Where a robot's cables leave its hollow base, a plate on the turntable grips them so that they turn with it. With the base axis as datum, the plate lies on a flat pad of 98 × 72 mm with a 56 mm opening in the middle and four M5 threads at (±40, ±25) mm. It holds a rubber grommet made for a 3 mm edge and a 44 mm hole with flats 41 mm apart, their normal along x. A motor's side stands at y = 36.6 mm. The cables twist by ±167° below the plate and pull only lightly. Dust and splashes must not get in under it. Yearly need: 300.

A flat plate is enough, because the pad, the grommet and the four screws all lie in one plane. It is laser cut from 3 mm DC01, the edge thickness that the grommet is made for, then tumbled and powder coated.

The outline is 94 × 68 mm with 7 mm corners. The short side covers the 56 mm opening with 6 mm to spare on each edge, enough for a bed of sealant, and still stays 2.6 mm clear of the motor. The long side follows from the screws, whose centres lie 7 mm from the ends.

The hole's two flats stop the grommet from turning in the plate, so the twist stays in the free length of cable below. The screw holes are 5.5 mm.

The part in CadQuery (millimetres):

```python
"""Waist plate. Is bedded in sealant on a cast pad."""

import cadquery as cq

CLEAR = {3: 3.4, 4: 4.5, 5: 5.5, 6: 6.6, 8: 9, 10: 11, 12: 13.5, 14: 15.5}

GROMMET_D = 44
GROMMET_FLATS = 41
GRIP_PLATE = 3
WAIST_PLATE, WAIST_HOLES = (94, 68), (80, 50)  # holds the turning end of the harness


def grommet_hole():
    """Its two flats keep a grommet from turning with the cables."""
    flats = cq.Workplane("XY").rect(GROMMET_FLATS, 2 * GROMMET_D).extrude(GRIP_PLATE)
    return cq.Workplane("XY").circle(GROMMET_D / 2).extrude(GRIP_PLATE).intersect(flats)


plate = (
    cq.Workplane("XY")
    .rect(*WAIST_PLATE)
    .extrude(GRIP_PLATE)
    .edges("|Z")
    .fillet(7)
    .cut(grommet_hole())
    .faces(">Z")
    .workplane(origin=(0, 0, 0))
    .rarray(*WAIST_HOLES, 2, 2)
    .hole(CLEAR[5])
)

result = plate
```
